A robot lowers a wafer cassette into a solvent tank and lets go of it. Please design what the cassette stands on.

The cassette's foot is 136 mm wide and 203 mm long, with 8 mm walls along its two long edges. Loaded and wet it weighs 3.5 kg. It must stand 325 mm below the tank's rim, on the tank's centre, with at most 3 mm of play each way, even if it arrives 10 mm off.

Only the weir and the tank's back can hold the seat, 150 mm ahead of and behind the centre. A spray tube of 12.7 mm runs along each side, 108 mm from the centre and 30 mm above the foot; its jets rise toward the wafers. Ultrasound comes up from the tank's floor, 23 mm below the foot. The bath is alcohol or stripper at 80 °C. Quantity: 48 a year.

The seat is a shallow tray with four flared rims, laser-cut from 1.9 mm 316L, bent on the brake and electropolished for the hot stripper.

At the bottom it measures 141 × 209 mm, which leaves the foot 2.5 mm at each side and 3 mm at each end. The rims are 22 mm long and lean out by 25°, so the mouth opens by 9.3 mm per side. A cassette that arrives nearly 12 mm off still slides in. The rims rise only 20 mm, below the spray tubes and their jets.

A window of 116 × 170 mm lets the sound through. The ledges beside it are 12.5 mm wide and carry the foot's 8 mm walls.

The two long rims run on to 300 mm and so reach the weir and the back wall. Past the tray, the floor and the lowest 4 mm of these rims are cut away to free the bends.

The part in OpenSCAD (millimetres):

```openscad
// Cassette seat. Its flared rims centre the cassette and its window lets the sound through; the two long rims reach to the weir and the back.

$fn = 96;

TANK_T = 1.9;
TANK_L = 300;
SEAT = [141, 209];
SEAT_WINDOW = [116, 170];
SEAT_RIM = 22;
SEAT_FLARE = 25;
SEAT_RELIEF = 4;
SIDES = [-1, 1];
eps = 0.01;

up = [sin(SEAT_FLARE), cos(SEAT_FLARE)];
out = [cos(SEAT_FLARE), -sin(SEAT_FLARE)];  // square to the rim, away from the cassette

function mirrored(points) = [for (i = [len(points) - 1 : -1 : 0]) [-points[i].x, points[i].y]];

// A bend from the floor up to the rim, from angle a0 to a1.
function arc(centre, r, a0, a1, steps = 24) =
    [for (i = [0 : steps]) let (a = a0 + (a1 - a0) * i / steps) centre + r * [cos(a), sin(a)]];

// A sheet with a flared rim at either end, bent at an inside radius of one thickness; width is between the inner faces at the floor.
module folded(width, t, span) {
    centre = [width / 2 - t * tan((90 - SEAT_FLARE) / 2), t];
    tip = [width / 2, 0] + up * SEAT_RIM;
    side = concat(
        arc(centre, 2 * t, -90, -SEAT_FLARE),
        [tip + out * t, tip],
        arc(centre, t, -SEAT_FLARE, -90)
    );
    linear_extrude(span, center = true)
        polygon(concat(side, mirrored(side)));
}

// Frees the long rims from the floor beyond the short rims.
module relief() {
    foot = [SEAT[0] / 2, 0] + up * SEAT_RELIEF;
    edge = [foot, foot + out * SEAT_RIM];
    low = SEAT[1] / 2 - SEAT_RELIEF;
    high = TANK_L / 2 + eps;
    for (s = SIDES)
        translate([0, s * (low + high) / 2, 0])
            rotate([90, 0, 0])
                linear_extrude(high - low, center = true)
                    polygon(concat(edge, mirrored(edge)));
}

module window(r = 8) {
    translate([0, 0, -TANK_T - eps])
        linear_extrude(TANK_T + 2 * eps)
            offset(r = r)
                square([SEAT_WINDOW[0] - 2 * r, SEAT_WINDOW[1] - 2 * r], center = true);
}

difference() {
    union() {
        difference() {
            rotate([90, 0, 0])
                folded(SEAT[0], TANK_T, TANK_L);
            relief();
        }
        rotate([90, 0, 90])
            folded(SEAT[1], TANK_T, SEAT[0] - 2 * SEAT_RELIEF);
    }
    window();
}
```
